- A driving wheel for a 400 g floor toy with two of them and a front roller.
- Datum: outer face of the frame plate that carries the wheel; outward is positive along the axle.
- The frame has a 6.6 mm plain nylon hole from -3.5 to 0, which is the axle's outer bearing.
- A knurled steel axle, 2.5 mm across, comes through from inside and ends at 6.1. It is pressed in, and its end stop sets the end float: 0.3 mm is wanted at the frame.
- Inside, the wheel must end short of a sleeve at -5.8.
- The tyre is elastic: 23.4 mm inside, 28 mm outside, 5 mm wide, lying from 2.3 to 7.3.
- The housing's wall stands at 8.
- Speed 192 rpm; torque 25 mN·m, 80 at stall.
- 200,000 a year.

The wheel is its own bearing journal, so the material must slide on nylon and grip a pressed axle: acetal does both. The hub is 6.4 mm across in the 6.6 mm hole, and reaches in to -5.5. A collar faces the frame at 0.3 mm.

The bore is blind, and its last 4.8 mm are 2.44 mm wide, 0.06 under the axle; nearer its mouth it clears the axle. The axle stops on its floor at 6.1, so the press sets the end float without a gauge. The knurl carries the torque.

The rim is 24 mm across and stretches the tyre by 2.6%. A flange on the inner side, 25.6 mm across, gives the tyre a stop as it is pushed on from outside.

A 1.5 mm web at the inner side and five 1.2 mm ribs join hub and rim, and the outer side is open. So the wall stays thin everywhere but round the axle, and the rim moulds round. Parting and gate lie at the flange, off the running surface.

The model, in build123d:

```python
"""Wheel. z runs outward along the axle; the frame's outer face, the datum, is at z = 31."""

from build123d import *

WALL = 1.5
DRAFT = 1.0
WHEEL_HUB_D = 6.4
AXLE_D = 2.5
END_FLOAT = 0.6
AXLE_X = (5.5, 37.1)  # the axle's inner and outer ends; the outer one stops on the floor of the wheel's bore
FRAME_X, WHEEL_HUB_X, RIM_X, RIM_D = 29.5, 25.5, (32.3, 38.3), 24.0
FRONT = Plane.XZ  # x is the radius, z runs along the axle

(inner, outer), r, hub, bore = RIM_X, RIM_D / 2, WHEEL_HUB_D / 2, AXLE_D / 2 - 0.03
collar = FRAME_X + WALL + END_FLOAT / 2
with BuildPart() as wheel:
    with BuildSketch(FRONT):
        Polygon((bore, inner), (bore + 0.06, inner - 0.3), (bore + 0.2, WHEEL_HUB_X + 0.3), (bore + 0.5, WHEEL_HUB_X), (hub - 0.37, WHEEL_HUB_X), (hub - 0.07, WHEEL_HUB_X + 0.3), (hub + 0.03, collar),
                (hub + 1.1, collar), (hub + 1.2, inner), (r + 0.8, inner), (r + 0.75, inner + 1), (r + 0.04, inner + 1), (r - 0.05, outer), (r - 1.3, outer),
                (r - 1.4, inner + WALL), (hub - 0.3, inner + WALL), (hub - 0.4, outer), (0, outer), (0, AXLE_X[1]), (bore, AXLE_X[1]), align=None)
    revolve(axis=Axis.Z)
    with BuildSketch(Plane.XY.offset(inner + WALL)):
        with PolarLocations((r + hub) / 2 - 0.8, 5):
            Rectangle(r - hub - 0.4, 1.2)
    extrude(amount=2.8, taper=DRAFT)

result = wheel.part
```
